- Closes a grease-filled gear room in a robot's wrist fork and carries the outer bearing of a bevel gear.
- Datum: the flange seat in the aluminium fork; depths run inward.
- Fork: 80 mm bore, open to the gear room at a depth of 18 mm; round its mouth a 110 mm recess, 8 mm deep to the outer wall; four M6 threads on a 94 mm circle.
- Bearing 35 × 62 × 14, already on the gear's hub, at depths 10 to 24 mm. The hub ends level with the bearing's outer face.
- Gear forces at peak: 1.5 kN sideways, 0.4 kN outward.
- Outside, a swinging housing passes 18 mm from the datum.
- Grease must stay in.
- Make 600 a year.

The bearing goes in blind, already on its gear, so nobody can press on its outer ring. I bore the seat 62.03 mm, a sliding fit held by retaining compound. A push on the gear seats the ring on a shoulder before the compound sets, and the gear's outward thrust then bears on that shoulder. Inside that shoulder a 50 mm recess, 2 mm deep, keeps the turning hub off the floor.

S355 bar, turned, keeps the fit round the bearing steel on steel. The 79.98 mm pilot centres the cap in the fork, and a groove in it takes a 2 mm O-ring for the grease.

The 108 mm flange is 8 mm thick and ends flush with the outer wall. The M6 heads are sunk 4 mm and stand 2 mm proud, 8 mm short of the swinging housing. Four screws share 0.4 kN, which is nothing to them.

The part in CadQuery (millimetres):

```python
"""Throat cap. Z points outward from the apex of the gear's cone at z = 0; the flange seat, from which the brief measures inward, is z = 68."""

import cadquery as cq

CLEARANCE = {3: 3.4, 4: 4.5, 5: 5.5, 6: 6.6, 8: 9, 10: 11, 12: 13.5, 16: 17.5, 20: 22, 24: 25}
COUNTERBORE = {4: 8, 6: 11, 8: 14, 10: 17, 12: 20, 16: 25}
LEAD_IN = 0.5

SQUEEZED = 1.6
GROOVE = 2.8
HUB_BEARING = (35, 62, 14)
APEX_A5 = -246
THROAT = -170
CARTRIDGE_D = 80
CARTRIDGE_FLANGE = 108
CAP_SCREW = 6
CAP_SCREW_COUNT = 4
CAP_SCREW_CIRCLE = 94
CAP_SCREW_GRIP = 4
MITRE_BACK = 44
MITRE_END = 58
THROAT_RING = 54

THROAT_FROM = THROAT - APEX_A5
THROAT_SEAT = HUB_BEARING[1] + 0.03  # the bearing is pressed onto its gear first, and slides into the blind cap with retaining compound; it is pushed home before the compound sets
RELIEF_D = 50

flange_seat = THROAT_FROM - 8
floor = MITRE_END + 2
pilot_r = (CARTRIDGE_D - 0.02) / 2
groove_r = CARTRIDGE_D / 2 - SQUEEZED
flange_r = CARTRIDGE_FLANGE / 2
seat_r = THROAT_SEAT / 2
relief_r = RELIEF_D / 2

# (radius, z)
profile = [
    # sealed pilot
    (pilot_r - LEAD_IN, MITRE_BACK),
    (pilot_r, MITRE_BACK + LEAD_IN),
    (pilot_r, THROAT_RING),
    (groove_r, THROAT_RING),
    (groove_r, THROAT_RING + GROOVE),
    (pilot_r, THROAT_RING + GROOVE),
    (pilot_r, flange_seat),
    # flange
    (flange_r - LEAD_IN, flange_seat),
    (flange_r, flange_seat + LEAD_IN),
    (flange_r, THROAT_FROM - LEAD_IN),
    (flange_r - LEAD_IN, THROAT_FROM),
    (0, THROAT_FROM),
    # blind bore
    (0, floor),
    (relief_r, floor),
    (relief_r, MITRE_END + LEAD_IN),
    (relief_r + LEAD_IN, MITRE_END),
    (seat_r, MITRE_END),
    (seat_r, MITRE_BACK + LEAD_IN),
    (seat_r + LEAD_IN, MITRE_BACK),
]

cap = cq.Workplane("XZ").polyline(profile).close().revolve(360, (0, 0, 0), (0, 1, 0))

cap = (
    cap.faces(">Z")
    .workplane(origin=(0, 0, THROAT_FROM))
    .polarArray(CAP_SCREW_CIRCLE / 2, 45, 360, CAP_SCREW_COUNT)
    .cboreHole(CLEARANCE[CAP_SCREW], COUNTERBORE[CAP_SCREW], 8 - CAP_SCREW_GRIP)
)

result = cap
```
